Eight of these windings drive a two-phase stepper motor, four in series per phase, so 48,000 are needed a year.

Each sits on a pole 6 mm wide and 30 mm long. Insulation puts the first winding surface 3.9 mm from the pole's centre plane. Heights run from the stack's rear face, where the insulation's crown is 1.6 mm high. On the front face the crown is 3.9 mm high and almost half-round. The wire goes in through a 1.9 mm slot mouth, and the next pole's coil shares the slot. Both ends must pass a board whose top is at 10 mm.

Each phase carries 5 A from a 48 V supply. Every turn in series adds about 2.8 mN·m/A of torque constant, and 0.8 V of back-EMF at top speed. With both phases on, the motor must hold 0.8 N·m. Four coils should stay below 0.15 Ω at 20 °C.

Torque sets the turns: 0.8 / (√2 × 5 × 0.0028) is about 40 in series, so ten per coil. Back-EMF is then 32 V, which leaves 16 V of the supply to drive current at top speed.

The wire is enamelled copper, 0.8 mm in diameter, wound in place. Four coils of 0.92 m have 3.68 × 0.0172 / 0.503 = 0.13 Ω.

The turns lie in three layers of four, three and three at 0.85 mm pitch. The outer layers stop short of the yoke side. Bends grow with each layer, so the turns nest over the pole ends.

The start rises straight, 22.95 mm from the motor's axis along the pole. The finish crosses to the middle of the slot, at radius 21.5 mm, between heights of 1.8 and 4.6 mm. Both ends stand 0.8 mm above the board for soldering.

The model, in build123d:

```python
"""Coil. z runs back along the motor's axis from the stack's front face; the rear face, from which heights are given, is at z = STACK_L."""

from math import cos, radians, sin, tan
from build123d import *

STACK_L = 30
POLES = 8
POLE_STEP = 360 / POLES
REAR_CROWN = (1.6, 0.75)
REAR_FORMER_H = 6.2
WIRE_D = 0.8
WIRE_PITCH = 0.85  # over the enamel
TURNS = [(0, 0), (1, 0), (2, 0), (3, 0), (3, 1), (2, 1), (1, 1), (1, 2), (2, 2), (3, 2)]  # row from the yoke and layer
FIRST_ROW = 22.95
FIRST_LAYER = 4.45
WIRE_BEND = 1.25
FINISH_R, FINISH_JOG = 21.5, (1.8, 4.6)  # between these heights the finish crosses to the middle of its slot
WIRE_TAIL = 0.8  # beyond the board
WIRE_GUIDE_T = 2.2
BOARD_T = 1.6
BOARD_TOP = REAR_FORMER_H + WIRE_GUIDE_T + BOARD_T  # above the stack


def lean(run, angle):
    return run * tan(radians(angle))


def turned(x, y, angle):
    c, s = cos(radians(angle)), sin(radians(angle))
    return x * c - y * s, x * s + y * c


def coil_corners():
    """The wire's way round a pole on the x axis, as corners with their bend radii. Both ends rise through the board."""
    over = REAR_CROWN[0] + WIRE_PITCH / 2
    corners = []
    for before, (row, layer), after in zip([None] + TURNS, TURNS, TURNS[1:] + [None]):
        x, y = FIRST_ROW - row * WIRE_PITCH, FIRST_LAYER + layer * WIRE_PITCH
        bend = WIRE_BEND + layer * WIRE_PITCH
        start, end = (STACK_L + (over + (layer + other[1]) * WIRE_PITCH if other else BOARD_TOP + WIRE_TAIL)
                      for other in (before, after))
        corners += [(Vector(x, -y, start), bend), (Vector(x, -y, -y), y), (Vector(x, y, -y), y), (Vector(x, y, end), bend)]
    finish, (low, high) = turned(FINISH_R, 0, POLE_STEP / 2), FINISH_JOG
    jog = [Vector(x, y, STACK_L + low), Vector(*finish, STACK_L + high), Vector(*finish, end)]
    return corners[:-1] + [(corner, WIRE_BEND) for corner in jog]


def rounded_way(corners):
    """Straights and arcs through (corner, radius) pairs."""
    with BuildLine(mode=Mode.PRIVATE) as way:
        here = corners[0][0]
        for (before, _), (corner, radius), (after, _) in zip(corners, corners[1:], corners[2:]):
            coming, going = (corner - before).normalized(), (after - corner).normalized()
            setback = lean(radius, coming.get_angle(going) / 2)
            if here != corner - coming * setback:
                Line(here, corner - coming * setback)
            here = corner + going * setback
            TangentArc(corner - coming * setback, here, tangent=coming)
        Line(here, corners[-1][0])
    return way.wire()


way = rounded_way(coil_corners())
with BuildPart() as coil:
    with BuildSketch(Plane(origin=way @ 0, z_dir=way % 0)):
        Circle(WIRE_D / 2)
    sweep(path=way)

result = coil.part
```
